Design the post that carries a dummy camera on the roof of a desk-model excavator. It should look like an open bracket, not a solid peg.

Measured from the roof surface:

- Above, the camera's slot is 1.2 mm by 3.8 mm and ends 3.8 mm up. The camera hides everything above about 1.8 mm.
- Below, the roof has a slot of 1.2 mm by 2.6 mm, 3.4 mm deep.
- Worst load: a fingertip knock of 5 N, fore and aft, across the thin direction of the slots, 3.3 mm up.
- It must spring back, not snap.
- Used indoors; 50 are needed a year.

Both slots are 1.2 mm wide, so a flat piece of 1 mm sheet fits with 0.1 mm a side for glue. Stainless steel 304 is chosen because a resin post this thin could snap. Laser cutting makes the outline and the opening without a tool, and the piece is painted black.

The head is 3.6 × 3.8 mm. The tang is 2.4 mm wide, so the head's shoulders rest on the roof and set the height. At 3 mm long, the tang stays clear of the slot's bottom.

A window of 2.0 × 1.1 mm, starting 0.8 mm up, gives the look of an open bracket. It leaves a web of 0.8 mm on each side. The knock bends these by 5 N × 2.5 mm = 12.5 N mm. Two webs 0.8 mm wide and 1 mm thick have a section modulus of 0.27 mm³, so the stress is 47 MPa, well within what the steel springs back from.

CAD program (CadQuery, mm):

```python
"""Stirrup. Flat: its head goes into the camera and its tang into the roof. Y points up from the roof surface."""

import cadquery as cq

STIRRUP_W, STIRRUP_H, STIRRUP_T, STIRRUP_WEB = 3.6, 3.8, 1, 0.8  # webs that a laser cuts and that bear a knock
TANG_W, TANG_L = 2.4, 3

head = (
    cq.Workplane("XY")
    .box(STIRRUP_W, STIRRUP_H, STIRRUP_T, centered=(True, False, True))
    .edges("|Z")
    .fillet(0.4)
)
tang = (
    cq.Workplane("XY", origin=(0, -TANG_L, 0))
    .box(TANG_W, TANG_L, STIRRUP_T, centered=(True, False, True))
)
window = (
    cq.Workplane("XY", origin=(0, STIRRUP_WEB, 0))
    .box(STIRRUP_W - 2 * STIRRUP_WEB, 1.1, STIRRUP_T, centered=(True, False, True))
    .edges("|Z")
    .fillet(0.3)
)

result = head.union(tang).cut(window)
```
